One part has to carry a robot's screen head on its tilt shaft and also limit the nod. Sizes are from the shaft axis, in the head's own frame.

The shaft is 10 mm, with a 3 x 3 x 12 mm key standing 1.2 mm proud at the rear. The head's mounting plate has its back face 54.7 mm ahead, with M5 screws 66 and 96 mm up. A balance spring pushes on a 4 mm pin 14.2 mm behind and 22 mm above the axis.

Two rubber-covered stop pins, 9 mm across, stand 19 mm ahead and behind, 15.2 mm below the axis, at mid position. The head must move 22° back and 23° forward before it meets them. A hand on the head can then press with 19.5 N m.

The side plates are 40 mm apart, and the spring's coil comes within 8.2 mm of the middle plane. Make 12 a year.

The stop torque sizes the lower end. A 12 mm wide tail hangs between the two pins, and its rounded end meets them after about 26°, just outside the working range. The force there has a lever of 19.3 mm, so 19.5 N m gives 1,010 N. At the tail's root, 12 mm nearer the axis, the stress is 1,010 x 12 / 384 = 32 MPa, low for 6061-T6.

The thickness is 16 mm, which just passes the spring's coil and leaves metal round two M5 threads in the front edge. These are 13 mm deep. The front face is flat over about 42 mm of height, so the mounting plate sits firmly on it.

Round the shaft, the body is 30 mm wide. The 10 mm bore has a broached keyway 1.4 mm deep, which clears the key's 1.2 mm. The spring's pin is pressed into a 3.98 mm hole.

The whole outline lies in one plane, so it is milled from one side and faced on the other. Corners have a 5 mm radius.

CAD program (build123d, mm):

```python
"""Head lever. From the tilt axis up to the head; its tail plays between the padded stops. Its x points to the rear."""

import math
from build123d import *

CHASSIS_T = 4.76
THIN_T = 1.52
PITCH = {2.5: 0.45, 3: 0.5, 4: 0.7, 5: 0.8, 6: 1, 8: 1.25}  # ISO 261 coarse
TAP_DRILL = {2.5: 2.05, 3: 2.5, 4: 3.3, 5: 4.2, 6: 5, 8: 6.8}
PRESS = 0.02
LEAD_IN = 0.5
X = Vector(1, 0, 0)
Z = Vector(0, 0, 1)
TILT_D = 10
KEY = 3
KEY_WAY = 1.4
LEVER_T = 16
TILT_PIN = 4
COIL_R = 11
COIL_WIRE = 2.4
LEVER_PIN = (COIL_R + (COIL_WIRE + TILT_PIN) / 2, 22)
BEZEL_Y, BEZEL_T = -76, 3
SCREEN_Z = 81
DISPLAY = (268, 156, 12)
CARRIER_Y = BEZEL_Y + BEZEL_T + DISPLAY[2]
CARRIER_REAR = CARRIER_Y + THIN_T
LEVER_SCREWS = (SCREEN_Z - 15, SCREEN_Z + 15)
LEVER_Y = CARRIER_REAR + CHASSIS_T


def at(point, way=Z):
    """A place whose z axis points that way."""
    return Plane(origin=Vector(point), z_dir=way).location


def boss(d, points, way, length, mode=Mode.ADD):
    """Round bosses that rise from the points."""
    with Locations(*(at(p, way) for p in points)):
        Cylinder(d / 2, length, align=(Align.CENTER, Align.CENTER, Align.MIN), mode=mode)


def bore(d, points, way, depth):
    """Plain holes from the points."""
    boss(d, points, way, depth, Mode.SUBTRACT)


def tapped(m, points, way, depth):
    """Blind threads, each with its core hole three pitches deeper."""
    bore(m, points, way, depth)
    bore(TAP_DRILL[m], points, way, core_depth(m, depth))


def core_depth(m, depth):
    return depth + math.ceil(3 * PITCH[m])


def lead_in(d, point, way, size=LEAD_IN):
    """A chamfer on the mouth of a bore."""
    with Locations(at(point, way)):
        Cone(d / 2 + size, d / 2, size, align=(Align.CENTER, Align.CENTER, Align.MIN), mode=Mode.SUBTRACT)


def seat(d, point, way, length):
    """A through bore with a lead-in at each end."""
    bore(d, [point], way, length)
    lead_in(d, point, way)
    lead_in(d, Vector(point) + way * length, -way)


def block(xs, ys, zs, mode=Mode.ADD):
    """A box between two limits on each axis."""
    with Locations((sum(xs) / 2, sum(ys) / 2, sum(zs) / 2)):
        Box(*(abs(b - a) for a, b in (xs, ys, zs)), mode=mode)


def about(half, middle=0):
    return middle - half, middle + half


def outline(points, radius=0, plane=Plane.XY, grow=0):
    """A polygon with rounded corners."""
    with BuildSketch(plane) as s:
        Polygon(*(points if sum(a[0] * b[1] - a[1] * b[0] for a, b in zip(points, [*points[1:], points[0]])) > 0 else points[::-1]), align=None)
        if radius:
            fillet(s.vertices(), radius)
        if grow:
            offset(amount=grow)
    return s.sketch


LEVER_EDGE, LEVER_R, LEVER_THREAD = [(-6, -25), (6, -25), (6, -9), (15, -2), (15, 6), (22, 26), (-32, SCREEN_Z + 25), (LEVER_Y, SCREEN_Z + 25), (LEVER_Y, SCREEN_Z - 25), (-15, 26), (-15, -2), (-6, -9)], 5, 13

with BuildPart() as p:
    extrude(outline(LEVER_EDGE, LEVER_R), LEVER_T / 2, both=True)
    seat(TILT_D, (0, 0, -LEVER_T / 2), Z, LEVER_T)
    bore(TILT_PIN - PRESS, [(*LEVER_PIN, -LEVER_T / 2)], Z, LEVER_T)
    block((0, TILT_D / 2 + KEY_WAY), about(KEY / 2), about(LEVER_T), Mode.SUBTRACT)
    tapped(5, [(LEVER_Y, z, 0) for z in LEVER_SCREWS], X, LEVER_THREAD)

result = p.part
```
